A sheet housing encloses a lift drive, and a fan blows its air out at the bottom so that dust stays away from wafers. This part is the housing's floor; 300 a year.

Datum: x from the lift's centre plane, y forward from the upright plate behind the housing, z from the housing's lower edge; mm.
- Housing: inner faces at x ±174 and y 151, inside corners R2. It is pushed on from the front after the floor is in place.
- Plate: flat and free from z 0 down to -15.
- Fan: 120 square, 25 high, 190 g, holes on a 105 square, centred at (95, 78). It stands on the floor and blows down. Fingers from below must not reach its blades.
- Belt guard: a tray from x -170 to 28, 68 wide about y 73, in the floor's level. It drops out downward.
- An earth lead needs a tie point at (162, 68).
- 10 to 40 °C.

The floor carries a light fan, lets its air out and leaves room for the belt guard to drop through. One sheet of 2 mm 5052 aluminium does this, laser-cut, bent once and anodised.

The rear edge turns down into a 16 mm flange with two M4 screws. They lie below the housing's edge, so a driver reaches them from the front with the housing on. The fan's 190 g need no second support. At the sides the floor stops 2 mm short of the housing, which clears its rounded corners; in front the gap is 0.5 mm.

Under the fan, 19 slots fill a 114 mm circle. They are 4 mm wide, with 2 mm bars between them, and open about 67 cm². The blades begin about 7 mm above the floor's underside, and ISO 13857 asks for 2 mm behind such slots. Slots 5 mm wide would open about 70 cm², but they need 10 mm: the grille would be 3 mm short and a fingertip could reach the blades. Four pressed-in M4 nuts take the fan's screws from above.

The guard's opening is 74 mm wide, 3 mm clear on each side. Only 4 mm lie between guard and housing wall, too little for a rim, so the opening runs out through the floor's edge. Two small slots hold the earth lead's tie.

The model, in OpenSCAD:

```openscad
// Housing floor. Here y points to the rear, with the upright plate's front face
// at y -12, and the housing's lower edge lies at z 102.

$fn = 96;

eps = 0.01;

CLEAR_M4 = 4.5;
CLINCH_HOLE_M4 = 5.4;
PLATE_T = 12;
SCREW_Y = -85;
GUARD_X = 28;  // right end of the belt guard
GUARD_W = 68;
GUARD_GAP = 3;
TIE_SLOT = [8, 3];
TIE_SLOT_PITCH = 9;
INNER_T = 2;
CASE_W = 352;
CASE_Y = -165;
CASE_Z = 102;
FLOOR_BRIDGE = [162, -80];
FLOOR_FLANGE = 16;
FLOOR_SCREWS = [[-60, 94], [60, 94]];  // x, z
GRILLE_SLOT = 4;  // wider slots would let a fingertip reach the blades
GRILLE_PITCH = 6;
GRILLE_ROWS = 19;
GRILLE_D = 114;
FAN_AT = [95, -90];
FAN_HOLES = [for (x = [-52.5, 52.5], y = [-52.5, 52.5]) [x, y]];

top = CASE_Z + INNER_T;
back = CASE_Y + INNER_T + 0.5;

// A slot along x, centred, with its overall length
module slot(length, width) {
    hull()
        for (side = [-1, 1])
            translate([side * (length - width) / 2, 0]) circle(d = width);
}

// The area under the bend, with radius r about the bend's centre
module under_bend(r, extra = 0) {
    centre = [-PLATE_T - 2 * INNER_T, top - 2 * INNER_T];
    low = [back - extra, top - FLOOR_FLANGE - extra];
    hull() {
        translate(centre) circle(r);
        translate(low) square(centre - low + [r, 0]);
        translate(low) square(centre - low + [0, r]);
    }
}

// The section of the bent sheet, in y and z
module folded() {
    difference() {
        under_bend(2 * INNER_T);
        under_bend(INNER_T, extra = 1);
    }
}

// Two slots leave a bridge for a cable tie; the bundle runs along y
module tie_slots() {
    for (side = [-1, 1])
        translate([side * TIE_SLOT_PITCH / 2, 0])
            rotate(90) slot(TIE_SLOT[0], TIE_SLOT[1]);
}

module exhaust_grille() {
    for (k = [0 : GRILLE_ROWS - 1]) {
        y = (k - (GRILLE_ROWS - 1) / 2) * GRILLE_PITCH;
        translate([0, y])
            slot(round(sqrt(pow(GRILLE_D, 2) - 4 * pow(y, 2))), GRILLE_SLOT);
    }
}

module guard_opening() {
    width = GUARD_W + 2 * GUARD_GAP;
    translate([GUARD_X + GUARD_GAP - CASE_W, SCREW_Y - width / 2])
        offset(r = GUARD_GAP) offset(delta = -GUARD_GAP)
            square([CASE_W, width]);
}

difference() {
    rotate([90, 0, 90])
        linear_extrude(CASE_W - 4 * INNER_T, center = true)
            folded();

    // screws in the flange
    for (p = FLOOR_SCREWS)
        translate([p[0], -PLATE_T + eps, p[1]])
            rotate([90, 0, 0])
                cylinder(d = CLEAR_M4, h = INNER_T + 2 * eps);

    translate([0, 0, CASE_Z - eps])
        linear_extrude(INNER_T + 2 * eps) {
            translate(FAN_AT) {
                for (p = FAN_HOLES)
                    translate(p) circle(d = CLINCH_HOLE_M4);
                exhaust_grille();
            }
            guard_opening();  // for the belt guard
            translate(FLOOR_BRIDGE) tie_slots();
        }
}
```
